The right-hand end, as the operator sees it, of an 80 x 80 x 5 mm steel tube with 10 mm corners needs a cap. The tube holds vacuum at -80 kPa, and water that is sucked in with it collects there. The lifter hangs upright when parked. The tube's lowest inside corner is then the one that, with the lifter flat, lies toward the operator and away from the slab, 35 mm from the axis both ways. A G1/4 drain cock with 9 mm of thread has to empty that corner. The cap also carries a bolted stop plate that catches a sliding crossbar pushed against it by hand. The plate has two 11 mm holes, 19 mm either side of the axis and 21 mm from it toward the slab. The crossbar's sleeve, 82 mm inside, has to pass over the cap during assembly. 100 a year.

Tightness decides most of this part. It is a 76 mm square of 20 mm S235 plate, laser cut and butted on the tube's end. Being 4 mm smaller than the tube, it leaves a 2 mm ledge for a weld all round, and the weld need not stand out where the sleeve passes.

The 20 mm thickness is there for the stop plate's bolts. Two M10 holes are threaded 12 mm deep and drilled to 15 mm, so 5 mm of solid steel, or 2.4 mm at the tip of the drill's point, stays between them and the vacuum.

The G1/4 hole goes right through, 28 mm toward the operator and 26 mm away from the slab. Its edge is then within half a millimetre of the tube's lower inside wall, and 3.4 mm of plate remains outside it. The water still stops at the lip of the cock's own bore: if that is 8 mm wide, about 3 mm stays on the wall. This end of the tube therefore has to be pulled down by hand while it drains, so that little water stays behind. The cap is plated with the beam after welding.

CAD program (FreeCAD, mm):

```python
"""Drain cap. The origin is on the tube's axis, in the face that meets the tube; x points away from the operator, y away from the slab and z out of the tube."""

import FreeCAD as App
import Part
from FreeCAD import Vector

M10 = (10, 1.5, 8.5)
G14 = (13.16, 1.337, 11.8)
BEAM = 80
BEAM_R = 10
CAP = 76
CAP_T = 20
DRAIN_AT = (-28, 26)  # beside the tube's lowest inside corner when the empty lifter hangs upright
STOP_BOLTS = [(-19, -21), (19, -21)]
Z = Vector(0, 0, 1)


def bore(shape, at, along, d, depth):
    return shape.cut(Part.makeCylinder(d / 2, depth, at, along))


def tapped(shape, at, along, thread, depth, drilled):
    """A tapped hole that goes on at the tap drill's size."""
    shape = bore(shape, at, along, thread[0], depth)
    return bore(shape, at, along, thread[2], drilled)


CAP_TAP = (12, 15)
port = DRAIN_AT
size = G14

cap = Part.makeBox(CAP, CAP, CAP_T, Vector(-CAP / 2, -CAP / 2, 0))
corners = [e for e in cap.Edges if abs(e.CenterOfMass.z - CAP_T / 2) < 1e-6]
cap = cap.makeFillet(BEAM_R - (BEAM - CAP) / 2, corners)
cap = bore(cap, Vector(*port, 0), Z, size[0], CAP_T)
for y, z in STOP_BOLTS:
    cap = tapped(cap, Vector(y, z, CAP_T), -Z, M10, *CAP_TAP)

result = cap
Part.show(result)
```
